Please design the cap that clamps the outer ring of a spindle's rear roller bearing in its housing. The bearing lets the shaft slide, so the cap sees no thrust beyond its own clamping force.

Measure from the ring's front face toward the nose. The housing's bore is 130 mm and its face lies at 2. That face has six M5 threads on a 142 mm circle, the first at the top. The ring may be up to 0.2 mm narrow and must still be held tight.

Housing, outer ring and cap slide together over the rollers, which reach 116.5 mm diameter, and enter through a 160 mm bore in the casting. On the shaft, a rim of 118 mm turns at 3 to 13; together with the cap it must keep the grease in without touching. Potted motor coils begin at 12. A fitter must be able to lift the cap out of the housing again. Quantity: 400 a year.

The cap has to press on the bearing and nowhere else. Its spigot, 129.96 across, reaches the ring while the flange still stands 0.4 off the housing. With a ring 0.2 narrow, 0.2 of that gap is left, so the screws always clamp the ring.

The 119 throat does two things. It passes over the 116.5 rollers with 1.25 a side, and it leaves 0.5 round the turning rim, which holds the grease without contact.

The outside is 158, so the cap follows the housing through the 160 bore. It is 10 long overall, which keeps it 2 clear of the coils. Counterbores 5.5 deep sink the M5 heads for the same reason.

Two M5 threads between the screws let the fitter jack the cap off the housing's face. It is a plain round part in C45, turned from hollow bar, then drilled and counterbored.

The model, in CadQuery:

```python
"""Rear bearing cap. Its throat passes over the rollers, so that the housing slides on and off with the outer ring alone.

z = 0 is the cap's face toward the nose, and z runs toward the bearing, whose outer ring the spigot meets at z = 10; x points up.
Stations (_X) run the same way along the spindle's axis, from the casting's front wall.
"""

import cadquery as cq

SLIP = 0.04  # play of caps, spacers and sliding fits, on the diameter
EDGE = 1
CLEARANCE = {4: 4.5, 5: 5.5, 6: 6.6, 8: 9, 14: 16}
HEAD = {4: 7, 5: 8.5, 6: 10, 8: 13}
REAR_CAP_GAP = 0.4  # this cap bears on the outer ring alone, even on one that is 0.2 narrow
REAR_BORE = 160
REAR_WALL_X = 295
REAR_ROLLER = (85, 130, 34)
REAR_CAP_X = 287
REAR_ROLLER_X = 297
REAR_OUTER_LAND_D = 119
REAR_CAP_SCREWS = (142, 6, 0)
REAR_CAP_JACKS, REAR_JACK_THREAD = (REAR_CAP_SCREWS[0], 2, 90), 5  # to lift the cap off
SMALL_SINK = 5.5  # counterbores of the M5 screws


def section(zero, *corners):
    """Half section of a round piece, from corners given as (diameter, station)."""
    return cq.Workplane("XZ").polyline([(d / 2, x - zero) for d, x in corners]).close()


def forward(body, pattern):
    """Places on the face that looks toward the nose."""
    circle, count, first = pattern
    return body.faces("<Z").workplane(origin=(0, 0, 0)).polarArray(circle / 2, first, 360, count)


zero, throat, spigot, back = REAR_CAP_X, REAR_OUTER_LAND_D, REAR_ROLLER[1] - SLIP, REAR_WALL_X - REAR_CAP_GAP
cap = section(
    zero, (throat + EDGE, zero), (REAR_BORE - 3, zero), (REAR_BORE - 2, zero + EDGE / 2), (REAR_BORE - 2, back), (spigot, back),
    (spigot, REAR_ROLLER_X), (throat, REAR_ROLLER_X), (throat, zero + EDGE / 2)).revolve(360, (0, 0, 0), (0, 1, 0))
cap = forward(cap, REAR_CAP_SCREWS).cboreHole(CLEARANCE[5], HEAD[5] + 1, SMALL_SINK)
cap = forward(cap, REAR_CAP_JACKS).hole(REAR_JACK_THREAD)

result = cap
```
